Please design the rail that ties the two end plates of a field robot's side frame together at waist height, on the crop side. Measure from the frame's underside, midway along.

The steel end plates' inner faces are at 766 mm each way. A removable hood rests on the rail's top, 195 mm up. The hood's M6 screws enter from the crop side at 184 mm height, 60, 400 and 720 mm each way. A lower panel passes beneath at 131 mm and laps up behind the rail to 152 mm. From the hood's inner face to that lap there is 33 mm, which must also hold a thin seal on each side.

Somebody may lean on it with 500 N at mid-length. It lives outdoors in rain and mud. We need 20 a year.

A 500 N push halfway along a 1,532 mm span gives at most 191 N·m, with the ends taken as free to turn. Box tube suits that: 60 × 30 × 1.5 mm in S355 has a section modulus of about 2,680 mm³ in its weak direction, which gives 71 MPa, and about 75 MPa at the nearest screw hole. An open angle would be far softer in twist.

The 30 mm depth leaves 1.5 mm for a seal on each side. The 60 mm height runs from 135 to 195 mm, so the hood has its seat and the panel laps 17 mm up behind.

The tube is sawn square and drilled through one wall only, six holes of 9 mm for M6 rivet nuts, since 1.5 mm is too thin to tap. It is welded between the end plates and powder coated with the frame.

The part in CadQuery (millimetres):

```python
"""Waist rail. Origin in the tube's middle, 165 mm above the frame's underside, with x toward the crop.

Names that end in _Z are heights above the floor, which lies 750 mm below the frame's underside.
"""

import cadquery as cq

RIVET_NUT = {6: (9, 12, 12), 8: (11, 15, 14), 10: (13, 17, 16)}  # hole, flange, length as set
TUBE_W = 30
TUBE_T = 1.5
WAIST_Z, WAIST_H = 915, 60
BAR = 50
BAR_Y = 795
BULKHEAD_T = 4
BULKHEAD_Y = BAR_Y - BAR / 2
RAIL_Y = BULKHEAD_Y - BULKHEAD_T
HOOD_SCREW_Y = (60, 400, 720)
INNER_SCREW_Z = WAIST_Z + 19
RAIL_HOLE_Y = sorted(s * y for s in (-1, 1) for y in HOOD_SCREW_Y)


def rounded_bar(w, h, r):
    return cq.Workplane("XZ").rect(w, h).extrude(RAIL_Y, both=True).edges("|Y").fillet(r)


def box_tube(w, h, t):
    return rounded_bar(w, h, 2 * t).cut(rounded_bar(w - 2 * t, h - 2 * t, t))


holes = (
    cq.Workplane("YZ")
    .pushPoints([(y, INNER_SCREW_Z - WAIST_Z) for y in RAIL_HOLE_Y])
    .circle(RIVET_NUT[6][0] / 2)
    .extrude(TUBE_W)
)
rail = box_tube(TUBE_W, WAIST_H, TUBE_T).cut(holes)

result = rail
```
